In a humanoid's waist, the pitch drive turns your piece, and your piece carries the roll drive.

Origin: where the two axes cross; x left, y rearward, z up.
- Pitch output: face at x = 58, looking toward the origin; 30 mm pilot, six M5 on 43 mm (first 30° from y), 3 mm dowel at y = -21.5.
- Roll drive: an 80 mm can with its rear face at y = 30, pointing forward; 63 mm seat, six M4 on 71 mm, first 30° from x. It is plugged in from behind.
- A fixed plate begins at x = 51, with a 61 mm bore round the pitch axis.
- Two leads, 7 and 4 mm thick, come from behind the roll drive and enter the pitch drive's hollow shaft. Hold them clear of the plate.

Peak torques: 110 N m about x and y, 85 about z. 100 a year.

The piece is an angle round the back corner of the roll drive: a 56 mm boss on the pitch output, an 8 mm leg, and an 8 mm plate behind the can. The boss enters the fixed plate's 61 mm bore with 2.5 mm to spare all round; all the rest ends at x = 50, 1 mm short of that plate.

The leads need a way from behind into the boss's centre. An 11 mm slot runs through boss and leg, and widens to a 14 mm pocket at the corner. Two holes in the pocket's floor take a cable tie.

That pocket sets the stress. It leaves 42 x 8 mm of the leg, and 85 N m about z gives 85,000 / (42 x 8² / 6) = 190 MPa. This calls for 7075-T6; 6061 would be left with little for fatigue.

A sharp inner corner between leg and plate (x = 42, y = 30) would at least double the 190 MPa, to 380 or more, and a fatigue crack would start there. So the corner has a 2 mm radius; the 2 mm gap between can and leg has room for it. Some of the rise stays, which is one more reason for 7075-T6.

Milling from one block keeps the two seats square. The M5 heads are sunk to clamp 11 mm, and a 61 mm opening lets the roll drive's plugs in.

CAD program (CadQuery, mm):

```python
"""Waist cross."""

import cadquery as cq

LEAD_IN = 0.5
MILLED_PLAY = 0.1  # clearance of a spigot that is milled
CLEAR = {2: 2.4, 2.5: 2.9, 3: 3.4, 4: 4.5, 5: 5.5, 6: 6.6}
HEAD_D = {2: 3.8, 2.5: 4.5, 3: 5.5, 4: 7, 5: 8.5, 6: 10}  # ISO 4762
TIE_SPAN = 8

# the medium actuator
MOUNT = (4, 6, 71)  # screw, count and bolt circle of the case, the same at both ends
OUT = (5, 6, 43)  # screw, count and bolt circle of the output
PILOT = 30  # spigot of the output
ROOM = 63  # bore for motor and board

SPIGOT = 2.5
DOWEL_D = 3
PLATE = 8
CROSS_TIE_X, CROSS_TIE_Y = 40, 34  # a cable tie holds the leads on the floor of a pocket in the cross's cable way, clear of the fixed plate

WAIST_PITCH = cq.Plane(origin=(58, 0, 0), xDir=(0, -1, 0), normal=(-1, 0, 0))
WAIST_ROLL = cq.Plane(origin=(0, 30, 0), xDir=(1, 0, 0), normal=(0, -1, 0))

disc = cq.Workplane("YZ", origin=(42, 0, 0)).circle(28).extrude(16)

# leg, with a radius against fatigue where it meets the plate
leg = (
    cq.Workplane("XY")
    .moveTo(42, 0)
    .lineTo(50, 0)
    .lineTo(50, 38)
    .lineTo(38, 38)
    .lineTo(38, 30)
    .lineTo(40, 30)
    .tangentArcPoint((42, 28), relative=False)
    .close()
    .extrude(28, both=True)
)

plate = (
    cq.Workplane("XZ", origin=(0, 30 + PLATE, 0))
    .polyline([(50, -28), (50, 28), (39, 28), (14, 40), (-40, 40), (-40, -40), (14, -40), (39, -28)])
    .close()
    .extrude(PLATE)
)
for x, radius in ((39, 12), (14, 40), (-40, 39.9)):
    plate = plate.edges("|Y").filter(lambda e: abs(e.Center().x - x) < 0.01).fillet(radius)

piece = disc.union(leg).union(plate)

# cable way, through the radius too
way = cq.Workplane("XY").box(58 - CROSS_TIE_X, 30, 11, centered=(False, False, True)).translate((CROSS_TIE_X, 10, 0))
pocket = (
    cq.Workplane("XY")
    .box(58 - CROSS_TIE_X, 16.5, 14, centered=(False, False, True))
    .edges("|X")
    .fillet(5.5)
    .translate((CROSS_TIE_X, 28.5, 0))
)
tie_holes = (
    cq.Workplane("YZ", origin=(28, 0, 0))
    .pushPoints([(CROSS_TIE_Y, TIE_SPAN / 2), (CROSS_TIE_Y, -TIE_SPAN / 2)])
    .circle(CLEAR[3] / 2)
    .extrude(CROSS_TIE_X - 28)
)
piece = piece.cut(way).cut(pocket).cut(tie_holes)

# In the driven piece: pilot bore, dowel hole and screws, sunk to the grip.
size, count, circle = OUT
thickness, grip = 16, 11
pilot_bore = (
    cq.Workplane("XY")
    .polyline([
        (58, 0),
        (58, PILOT / 2 + LEAD_IN),
        (58 - LEAD_IN, PILOT / 2),
        (58 - thickness, PILOT / 2),
        (58 - thickness, 0),
    ])
    .close()
    .revolve(360, (0, 0), (1, 0))
)
dowel_hole = cq.Workplane(WAIST_PITCH).center(circle / 2, 0).circle((DOWEL_D + 0.1) / 2).extrude(4.5)
screws = (
    cq.Workplane(WAIST_PITCH)
    .polarArray(circle / 2, 180 / count, 360, count)
    .circle(CLEAR[size] / 2)
    .extrude(thickness)
)
heads = (
    cq.Workplane(WAIST_PITCH)
    .workplane(offset=grip)
    .polarArray(circle / 2, 180 / count, 360, count)
    .circle((HEAD_D[size] + 0.6) / 2)
    .extrude(thickness - grip)
)
piece = piece.cut(pilot_bore).cut(dowel_hole).cut(screws).cut(heads)

# In a bracket that closes the rear of the can: spigot, opening for the plugs, holes for the screws.
size, count, circle = MOUNT
spigot = (
    cq.Workplane(WAIST_ROLL)
    .circle((ROOM - MILLED_PLAY) / 2)
    .extrude(SPIGOT)
    .faces("<Y")
    .edges()
    .chamfer(0.3)
)
opening = cq.Workplane(WAIST_ROLL).workplane(offset=-PLATE).circle(ROOM / 2 - 1).extrude(PLATE + SPIGOT)
case_holes = (
    cq.Workplane(WAIST_ROLL)
    .workplane(offset=-PLATE)
    .polarArray(circle / 2, 180 / count, 360, count)
    .circle(CLEAR[size] / 2)
    .extrude(PLATE)
)
result = piece.union(spigot).cut(opening).cut(case_holes)
```
